When the drone lands hard, each rear leg pushes up under the lower deck, and both decks should share that load. This part stands between them, one on each side. The decks are 2 mm sheet, 84 mm apart face to face. Measured rearward from the craft's datum, both have 4.5 mm holes for M4 screws at y −80, 31 and 92, in a line 68 mm off the centre. A tube clamp sits under the lower deck in the same line, at y 56.6; its two M4 screws pass down through the deck at y 42.1 and 71.1 and are driven from above. At 8 g the clamp pushes up with 510 N. Circuit boards and the deck's edge leave room between 63 and 74 mm off the centre, and from y −88 to 100. Build 200 a year.

Three separate posts would hold the decks apart, but the clamp pushes between two of them. I join the posts with a foot 15 mm high that lies on the deck over the clamp, and run a strut from the foot to the top of the front post.

All of this is flat, so it is laser-cut from 8 mm 6061 plate. That thickness leaves 2 mm on each side of an M4 thread. The bars are 5 mm wide. At the threads the posts widen to 8 mm over 14 mm of height, which covers threads 10 mm deep and their drilled cores.

The clamp's screws go down through the foot in 4.5 mm holes. There 3.5 mm of width is left: 214 N from the rear post, 20.9 mm away, gives 4,470 N mm over 131 mm³, or 34 MPa. Threads and holes are drilled in one jig. The outline has no hand, so one part serves both sides.

The model, in FreeCAD:

```python
"""Deck truss."""

import math
import FreeCAD as App
import Part
from FreeCAD import Vector

PITCH = {3: 0.5, 4: 0.7, 5: 0.8}
CLEAR = {2.2: 2.6, 2.9: 3.3, 3: 3.4, 3.5: 3.9, 4: 4.5, 5: 5.5}
FRAME_Z = 385
BAY_H = 84
DECK_T = 2
BAY_LOW = FRAME_Z - BAY_H / 2
DECK_LOW = BAY_LOW - DECK_T
TRUSS_T = 8
TRUSS_POST_YS = (-80, 31, 92)
TRUSS_BAR, TRUSS_END, TRUSS_FOOT = 5, 14, 15  # width of its bars, length of its threaded ends, height of its foot
BRACKET_THREAD = 10
FOOT_D = 48
SKID_Z = FOOT_D / 2
TEE_YS = (-138, 86)
RAKE = 5.5
CROSS_D = 18
SADDLE_WALL = 2.5
CROSS_Z = DECK_LOW - SADDLE_WALL - CROSS_D / 2
CROSS_YS = [y + way * (CROSS_Z - SKID_Z) * math.tan(math.radians(RAKE)) for y, way in zip(TEE_YS, (1, -1))]
SADDLE_SCREW = 14.5
Y = Vector(0, 1, 0)
SIDES = (1, -1)


def hole(shape, at, way, d, depth):
    return shape.cut(Part.makeCylinder(d / 2, depth, at, way))


def tapped(shape, at, way, d, depth):
    """A blind thread, with its core drilled three pitches deeper."""
    shape = hole(shape, at, way, d, depth)
    return hole(shape, at, way, d - PITCH[d], depth + 3 * PITCH[d])


def truss_blank():
    """Three posts from deck to deck, a foot that lies on the lower deck over the tube clamp, and a strut to the front. Its x is the craft's y, from the same datum; its y is the height above the lower deck."""
    front, middle, rear = TRUSS_POST_YS
    foot = Part.makeBox(rear - middle + TRUSS_T, TRUSS_FOOT, TRUSS_T, Vector(middle - TRUSS_T / 2, 0, 0))
    bars = []
    for y in TRUSS_POST_YS:
        bars.append(Part.makeBox(TRUSS_BAR, BAY_H, TRUSS_T, Vector(y - TRUSS_BAR / 2, 0, 0)))
        for z in (0, BAY_H - TRUSS_END):
            bars.append(Part.makeBox(TRUSS_T, TRUSS_END, TRUSS_T, Vector(y - TRUSS_T / 2, z, 0)))
    top, toe = Vector(front, BAY_H - TRUSS_END / 2, 0), Vector(middle, TRUSS_FOOT / 2 - 2, 0)
    strut = Part.makeBox((toe - top).Length, TRUSS_BAR, TRUSS_T, Vector(0, -TRUSS_BAR / 2, 0))
    strut.rotate(Vector(0, 0, 0), Vector(0, 0, 1), math.degrees(math.atan2(toe.y - top.y, toe.x - top.x)))
    strut.translate(top)
    return foot.multiFuse(bars + [strut]).removeSplitter()


def make_deck_truss():
    truss = truss_blank()
    for y in TRUSS_POST_YS:
        truss = tapped(truss, Vector(y, 0, TRUSS_T / 2), Y, 4, BRACKET_THREAD)
        truss = tapped(truss, Vector(y, BAY_H, TRUSS_T / 2), -Y, 4, BRACKET_THREAD)
    for s in SIDES:
        truss = hole(truss, Vector(CROSS_YS[1] + s * SADDLE_SCREW, 0, TRUSS_T / 2), Y, CLEAR[4], TRUSS_FOOT)
    return truss


result = make_deck_truss()
Part.show(result)
```
